Please draw the pin that locks and frees a fibre cassette in its panel. It slides in a sprung nylon grommet. Pushed in, it spreads the grommet's four legs; pulled out, it lets them shut.

Heights are from the front of the cassette's ear, outwards positive:

- The grommet's head ends at +4.2, and its bore is 3.7 mm.
- At the legs' tips, from -6.3 to -5.7, four lugs leave a 2 mm opening when shut. Locked, they must stand 3.2 mm apart.
- Travel is 3 mm, with a stop at each end. The pin must stay locked by itself, and must never come out of the grommet.
- A port adapter begins 6.6 mm from the axis.

Fingers push and pull it, and the whole 0.39 kg cassette is drawn out by two of them. An open latch has to be visible. We need 8,000 a year.

Acetal slides well on nylon and is stiff enough for a thin pin, so I mould the plunger in that. The mould parts along the axis, and a sliding core, drawn out endways, forms the hollow in the knob.

From the tip, each length has one task. A bead 3.5 mm across stops against the lugs and keeps the pin captive; its tapered nose lets it be pressed in once. A 1.96 mm neck lets the legs shut. A cone at about 24 degrees to the axis spreads them, up to a crest of 3.5 mm. Then the lugs drop into a groove 0.15 mm deep, which holds the pin locked.

At that moment the shoulder under the knob meets the grommet's head. Pulled out, the knob stands 3 mm further forward, which shows an open latch.

The knob flares to 8.4 mm, so fingers can hook behind it, and it clears the adapter by 2.4 mm. A conical hollow in its face keeps the wall even.

CAD program (CadQuery, mm):

```python
"""Latch plunger. Pulled out. From the tip: bead (the outer stop), neck, cone, crest, detent groove, stem, shoulder, flared knob."""

import cadquery as cq

STROKE = 3
STEM_D, LUG_D, LUG_L, DETENT = 3.5, 2, 0.6, 0.15
GROMMET_TOP = 4.2
LEG_TIP = -6.3
KNOB_D, KNOB_TOP = 8.4, 11


def turned(profile):
    """A profile of (radius, z), revolved about z."""
    return cq.Workplane("XZ").polyline(profile).close().revolve(360, (0, 0), (0, 1))


def knob_hollow():
    """Keeps the knob's wall even"""
    return turned([(0, KNOB_TOP), (2.5, KNOB_TOP), (1, KNOB_TOP - 2.7), (0, KNOB_TOP - 2.7)])


stem, neck, shoulder = STEM_D / 2, LUG_D / 2 - 0.02, GROMMET_TOP + STROKE
bead, groove, rim = LEG_TIP - 0.03, LEG_TIP + STROKE, KNOB_TOP - 0.8
plunger = (
    cq.Workplane("XZ")
    .polyline([(KNOB_D / 2, rim), (KNOB_D / 2, KNOB_TOP), (0, KNOB_TOP), (0, bead - 1.1), (neck, bead - 1.1),
               (stem, bead - 0.4), (stem, bead), (neck, bead), (neck, LEG_TIP + LUG_L), (stem, groove - 0.7),
               (stem, groove - 0.4), (stem - DETENT, groove - 0.1), (stem - DETENT, groove + LUG_L + 0.1), (stem, groove + LUG_L + 0.7),
               (stem, shoulder), (stem + 0.7, shoulder)])
    .radiusArc((KNOB_D / 2, rim), 9)
    .close()
    .revolve(360, (0, 0), (0, 1))
    .cut(knob_hollow())
)

result = plunger
```
